- The part joins a drone's rear left arm tube to its folding hinge and turns with the arm.
- Datum: hinge axis, midway between the jaws that hold it; x along the open arm, y to its left, z up. The jaws are about 16.3 apart.
- A fixed 4 mm steel pin runs down the axis. From below, a fixed 9.46 mm boss reaches up to z -5.5. Both are bearings for this part.
- Above the boss a sliding cam, 9.3 across, moves along the axis but must turn with the part; its two keys are 2 wide and 11.6 over their ends. A spring of 8.5 outside diameter pushes it down with up to 150 N and needs a seat at z 6.
- Tube: 15 outside, 13 inside, carbon. Its axis lies at y 5, z 1.1 and falls 7.8°; it begins 14 from the hinge. A notch under its end, 2.6 x 3.2, is turned 5° and sets the rotor's cant.
- Three 1.2 mm wires and one of 1.0 pass from the tube beside the pin.
- Landing: 17 N upward, 178 from the hinge.
- 20,000 a year.

Hinge barrel, tube spigot and wire passage meet at odd angles in a small space, which suits a die casting in A380. Only the bearings and the spigot's bore are machined.

The barrel is 15.2 mm across and 16 high. At its lower end a seat reamed to 9.5 runs on the boss and clears the sliding cam. At the top a 2 mm floor carries the spring, and its 4.03 bore runs on the pin. The two bearings are thus almost 14 mm apart, and the landing's 3.0 N m puts about 220 N on each. Two slots beside the bore take the cam's keys.

The spigot is 12.9 mm at its root and 18 long. It tapers, which leaves a widening gap for adhesive. A key under its shoulder fills the tube's notch. Drilled to 10 mm for the wires, its root sees 17 N x 164 mm, or about 21 MPa.

The wires pass the pin through a cored hole centred 8.1 mm to the side.

The model, in CadQuery:

```python
"""Rear left root."""

import math
import cadquery as cq

REAR = dict(offset=5, rise=1.1, droop=7.8, start=14, roll=-5)
TUBE, TUBE_BORE, SPIGOT, SPIGOT_L, SPIGOT_BORE, SHOULDER_FALL = 15, 13, 12.9, 18, 10, 0.5
TUBE_KEY = (2.6, 3.2)  # width and length of the notch under each end of a tube
BARREL, BARREL_H, CAM_BORE, ROOT_FLOOR, HINGE_PIN, BORE_END = 15.2, 16, 9, 2, (4, 20), 8.5
CAM_SEAT = 9.5
SEAT_DEPTH = 7
KEY = (2, 5.8)
WIRE_WAY = 4.8


def narrowing(length, draft):
    return length * math.tan(math.radians(draft))


def block(plane, u0, u1, v0, v1, h0, h1, draft):
    """The rectangle at h0, extruded to h1 and narrowing by the draft."""
    d = 2 * narrowing(abs(h1 - h0), draft)
    return (
        cq.Workplane(plane)
        .center((u0 + u1) / 2, (v0 + v1) / 2)
        .workplane(offset=h0)
        .rect(u1 - u0, v1 - v0)
        .workplane(offset=h1 - h0)
        .rect(u1 - u0 - d, v1 - v0 - d)
        .loft(ruled=True)
    )


def turned(profile, plane="ZX"):
    """A profile of (radius, height) revolved about the plane's x axis."""
    return (
        cq.Workplane(plane)
        .polyline([(h, r) for r, h in profile])
        .close()
        .revolve(360, (0, 0, 0), (1, 0, 0))
    )


arm = REAR
r, half, start = SPIGOT_BORE / 2, BARREL_H / 2, arm["start"]
back, end = start - SHOULDER_FALL, start + SPIGOT_L

# In the hinge's frame: x along the tube's axis.
tube_frame = cq.Location((0, arm["offset"], arm["rise"]), (0, 1, 0), arm["droop"])
# The tube and its pod are turned about the tube's axis, to cant the rotor.
tube_roll = cq.Location((0, 0, 0), (1, 0, 0), arm["roll"])
tube = cq.Plane(tube_frame)
rolled = cq.Plane(tube_frame * tube_roll)

barrel = turned([
    (0, -half), (BARREL / 2 - 0.7, -half), (BARREL / 2 - 0.2, 0.5 - half), (BARREL / 2, 0),
    (BARREL / 2 - 0.2, half - 0.5), (BARREL / 2 - 0.7, half), (0, half),
])

collar = turned([
    (0, -2), (TUBE / 2 - 2.5, -1), (TUBE / 2 - 0.6, 1), (TUBE / 2, 3.5), (TUBE / 2, back), (0, back),
], tube).intersect(cq.Workplane("XY").box(60, 60, BARREL_H - 0.2))

# Goes into a 15 x 13 tube, with a tapering gap for the adhesive and a lead-in;
# the shoulder falls back, so that it draws from the die.
spigot = turned([
    (0, back), (TUBE / 2, back), (SPIGOT / 2, start),
    (SPIGOT / 2 - 0.16, end - 0.4), (SPIGOT / 2 - 0.3, end), (0, end),
], tube)

# Under the spigot's shoulder: it fills the tube's notch and sets the rotor's cant.
width, length = TUBE_KEY
tube_key = block(
    rolled,
    start - SHOULDER_FALL - 1, start + length - 0.1,
    -width / 2 - 0.05, width / 2 + 0.05,
    -TUBE_BORE / 2 + 0.6, -TUBE / 2 - 0.1, 8,
).intersect(turned([
    (0, start - 2 * length), (TUBE / 2 - 0.05, start - 2 * length),
    (TUBE / 2 - 0.05, start + 2 * length), (0, start + 2 * length),
], rolled))

# Where the wires pass the pin, in the hinge's frame
wire_y, wire_r, wire_l = CAM_BORE / 2 + 1.2 + WIRE_WAY / 2, WIRE_WAY / 2 + 0.2, BORE_END + 3 + 8
wire_core = cq.Solid.makeCone(
    wire_r, wire_r - narrowing(wire_l, 1.2), wire_l, cq.Vector(-8, wire_y, 0), cq.Vector(1, 0, 0)
)

cam_depth = BARREL_H - ROOT_FLOOR
cam_bore = cq.Solid.makeCone(
    CAM_BORE / 2, CAM_BORE / 2 - narrowing(cam_depth, 0.6), cam_depth,
    cq.Vector(0, 0, -half), cq.Vector(0, 0, 1),
)
key_way = block(
    "XY", -KEY[1] - 0.18, KEY[1] + 0.18, -KEY[0] / 2 - 0.15, KEY[0] / 2 + 0.15, -half, 7.5 - half, 0.6
)

tube_bore = turned([(0, BORE_END - r / math.tan(math.radians(59))), (r, BORE_END), (r, 40), (0, 40)], tube)

# its two bearings
pin = cq.Workplane("XY", origin=(0, 0, -half)).circle((HINGE_PIN[0] + 0.03) / 2).extrude(BARREL_H)
seat = turned([
    (0, -half), (CAM_SEAT / 2, -half), (CAM_SEAT / 2, SEAT_DEPTH - 0.5 - half),
    (CAM_SEAT / 2 - 0.1, SEAT_DEPTH - half), (0, SEAT_DEPTH + 2.8 - half),
])

result = (
    barrel
    .union(collar)
    .union(spigot)
    .union(tube_key)
    .cut(cq.Workplane(obj=wire_core))
    .cut(cq.Workplane(obj=cam_bore))
    .cut(key_way)
    .cut(tube_bore)
    .cut(pin)
    .cut(seat)
)
```
